Each of a drone's four lift propellers has four plastic blades that pivot between two flat hub plates. This piece is the pivot, and it also sets the plates apart. An M4 screw passes through it, loose in the upper plate and threaded into the lower. Around it, stacked along the axis, go the blade's eye, 10 mm high and 17 mm across, two 0.5 mm plastic washers and a wave washer that should work at 0.7 mm. The eye will be bored to suit. At 6,200 rpm the blade pulls sideways with 1.5 kN. A fifth one, without a blade, spaces the plates at the central screw, so a year's drones take 8,000. They run wet with spray.

The length does the main work. Eye, washers and wave washer add up to 10 + 1 + 0.7 = 11.7 mm. With the bush that long, the screw can be fully tightened while the blade keeps only the light friction of the spring. A bush half a millimetre shorter would clamp the eye.

The outside is 7.9 mm. Over the 10 mm eye, 1.5 kN then gives 19 MPa of bearing pressure on the plastic. A larger bush would thin the eye's wall, which is about 4.5 mm.

The 4.1 mm bore fits the M4 screw closely, because the screw alone places the pivot. The ring's end area is 31 mm², enough to take the screw's tension in compression.

Stainless 303 turns freely from bar and resists rust in spray, so the bearing surface needs no plating. The outer edges are broken by 0.2 mm to let the washers and eye slide on without being scraped.

CAD program (build123d, mm):

```python
"""Pivot bush."""

from build123d import *

BUSH_D = 8
BUSH_L = 11.7
ADD = Mode.ADD


def sleeve(bore, d, z0, z1, edge=0.0):
    """Half section of a plain ring, its outer edges broken."""
    outer = [(d / 2 - edge, z1), (d / 2, z1 - edge), (d / 2, z0 + edge), (d / 2 - edge, z0)] if edge else [(d / 2, z1), (d / 2, z0)]
    return [(bore / 2, z1), *outer, (bore / 2, z0)]


def outline(points, plane=Plane.XY, corner=0.0):
    """A closed sketch. A third number makes an arc of that radius up to its point, clockwise if positive."""
    with BuildSketch(plane) as sketch:
        with BuildLine():
            for a, b in zip(points, [*points[1:], points[0]]):
                RadiusArc(a[:2], b[:2], b[2]) if len(b) > 2 else Line(a[:2], b)
        make_face()
        if corner:
            fillet(sketch.vertices(), corner)
    return sketch.sketch


def turned(profile, mode=ADD):
    revolve(outline(profile, Plane.XZ), Axis.Z, mode=mode)


PIVOT_BUSH = sleeve(4.1, BUSH_D - 0.1, 0, BUSH_L, 0.2)
profile = PIVOT_BUSH

with BuildPart() as piece:
    turned(profile)

result = piece.part
```
